This arm presses a roller up against a power line from below. It swings freely on a 12 mm shaft that runs along the line, in a bush of 14 mm outside diameter, between a spring and a stop plate 26.4 mm apart. From the shaft's axis, the roller's axis lies 13 mm lower and square to the shaft. The roller turns on a 10 mm shoulder screw with a shoulder 40 mm long and an M8 end of 13 mm; its hub spans 40 to 66 mm from the shaft, with a 10 mm spacer on the near side and a 1 mm shim under the screw's head. On the side away from the roller, the spring's 6 mm leg enters at 24 mm radius, 45 degrees below level. A 6 mm pin at 20 mm radius, straight below the shaft, runs in the stop plate's slot. The roller's crown, 57 mm out, takes 430 N down, or 600 N along the shaft when ice jams it. Build rate is 240 a year, for icy outdoor use.

Everything except the roller's screw runs parallel to the shaft, so the arm is one profile 26 mm thick. That fills the gap with 0.2 mm of play each side. It is milled from 7075, whose strength suits the M8 thread that holds the overhung roller.

The nose ends 30 mm from the shaft, where the spacer bears. A 10 mm seat, 4 mm deep, takes the last 3 mm of the screw's shoulder. The spare 1 mm lets the screw clamp the bearing stack before it bottoms. The thread behind it runs on to 18 mm from the nose.

At full load the spring leg pushes with 430 × 57 / 24 = 1,020 N. Over 10 mm of 6 mm wire that is 17 MPa in its hole. The body drops to 27 mm below the shaft, which leaves 4 mm under the stop pin and nearly 7 mm under the spring leg. Above the shaft it is cut back to 11 mm.

The part in CadQuery (millimetres):

```python
"""Clamp arm."""

import math
import cadquery as cq

LINE_D = 16
PITCH = {3: 0.5, 4: 0.7, 5: 0.8, 6: 1.0, 8: 1.25}
LEAD_IN = 0.4
PIVOT_X = 57
PIVOT_H = -20
BUSH_D = 14
ROLLER_X = 4
ROLLER_R = 25
ROLLER_HALF = 13
ROLLER_DROP = -LINE_D / 2 - ROLLER_R - PIVOT_H
ROLLER_AXLE_D = 10
SPACER_L = 10
ARM_W = 26
HUB = 11
ARM_TAIL = 24
ARM_BOTTOM = -27
ARM_NOSE = ROLLER_X + ROLLER_HALF + SPACER_L - PIVOT_X
COIL_R = 24
ARM_LEG_ANGLE = -45
LEG_HOLE = 6.2
ARM_LEG = (COIL_R * math.cos(math.radians(ARM_LEG_ANGLE)), COIL_R * math.sin(math.radians(ARM_LEG_ANGLE)))
ARM_PIN_R = 20
ARM_PIN_D = 6


def seat(body, mouth, d, depth=None):
    """A reamed or bored seat with its lead-in."""
    return body.copyWorkplane(mouth).cskHole(d, d + 2 * LEAD_IN, 90, depth)


def tap(body, mouth, size, depth):
    """A blind thread, drilled three pitches deeper."""
    body = body.copyWorkplane(mouth).hole(size, depth)
    return body.copyWorkplane(mouth).hole(size - PITCH[size], depth + 3 * PITCH[size])


# x, z and the radius that rounds the corner
corners = [
    (ARM_NOSE, ROLLER_DROP - 9, 1),
    (-8, ARM_BOTTOM, 10),
    (ARM_TAIL, ARM_BOTTOM, 8),
    (ARM_TAIL, -10, 6),
    (8, HUB, 8),
    (-8, HUB, 8),
    (ARM_NOSE, ROLLER_DROP + 9, 1),
]

arm = (
    cq.Workplane("XZ")
    .polyline([(x, z) for x, z, _ in corners])
    .close()
    .extrude(ARM_W / 2, both=True)
)
for x, z, radius in corners:
    arm = arm.edges("|Y").edges(cq.selectors.NearestToPointSelector((x, 0, z))).fillet(radius)

arm = arm.cut(
    cq.Workplane("XZ").pushPoints([ARM_LEG]).circle(LEG_HOLE / 2).extrude(ARM_W, both=True)
)
arm = arm.cut(
    cq.Workplane("XZ").pushPoints([(0, -ARM_PIN_R)]).circle(ARM_PIN_D / 2).extrude(ARM_W, both=True)
)

side = cq.Workplane("XZ", origin=(0, -ARM_W / 2, 0))
nose = cq.Workplane("ZY", origin=(ARM_NOSE, 0, ROLLER_DROP))
arm = seat(arm, side, BUSH_D)
arm = seat(arm, nose, ROLLER_AXLE_D, 4)
arm = tap(arm, nose, 8, 18)

result = arm
```
